A welded tank frame hangs on a tractor's front linkage. Four equal posts tie its base to its top rails.

- Datum: the post's foot, on a base tube 50.8 mm wide. The top rail, also 50.8 mm wide, lies 597.6 mm above.
- Two of the posts carry the hitch. A plate is welded on each side, 50.8 mm apart, from about 18 to 199 mm above the foot. The hitch pin is 115 mm behind the post's axis and 49 mm above its foot.
- Over a 3 g bump each of these pins bears 17.5 kN vertically and 21 kN horizontally.
- A third post takes the foot of a diagonal brace, 49 mm up, with up to 42 kN horizontally and 19 kN vertically.
- The frame is powder coated in an oven after welding.
- 1,000 a year.

The hitch posts decide the section, and all four share it. The plates stand 50.8 mm apart and the tubes above and below are 50.8 mm wide, so a 50.8 mm square tube fits flush everywhere.

With a 4 mm wall its section modulus is about 10,300 mm³. The vertical load gives 17.5 kN x 115 mm = 2.0 kN m, or about 195 MPa if one section takes it all. The horizontal load, close to the foot, adds some 85 MPa, and the direct load under 25 MPa. About 305 MPa stays below the 355 MPa of S355, but would be too much for mild steel. The brace's horizontal 42 kN, also near a foot, gives about 170 MPa, and its vertical 19 kN adds under 30 MPa.

The post is sawn square to 597.6 mm. Welded shut, it would trap air that expands in the coating oven, so one wall has a 6.6 mm vent, 300 mm up and clear of the hitch plates and the brace.

CAD program (FreeCAD, mm):

```python
"""Cage post."""

import FreeCAD as App
import Part
from FreeCAD import Vector

RAIL_102 = (50.8, 101.6, 3)
TUBE_51 = (50.8, 50.8, 4)
CAGE = (1780, 1200, 750)
CAGE_BASE, CAGE_RAIL = TUBE_51[1], CAGE[2] - RAIL_102[1]


def rounded_bar(w, h, radius, length):
    """A bar along Z, centred on the origin in X and Y, with rounded long edges."""
    bar = Part.makeBox(w, h, length, Vector(-w / 2, -h / 2, 0))
    long_edges = [e for e in bar.Edges if e.BoundBox.ZLength > length / 2]
    return bar.makeFillet(radius, long_edges)


def hollow(size, length):
    """A hollow section about the origin, extruded along Z."""
    w, h, wall = size
    outer = rounded_bar(w, h, 1.5 * wall, length)
    inner = rounded_bar(w - 2 * wall, h - 2 * wall, 0.5 * wall, length)
    return outer.cut(inner)


size = TUBE_51

post = hollow(size, CAGE_RAIL - CAGE_BASE)
vent = Part.makeCylinder(6.6 / 2, size[2] + 2, Vector(0, size[1] / 2 + 1, 300), Vector(0, -1, 0))
post = post.cut(vent)

result = post
Part.show(result)
```
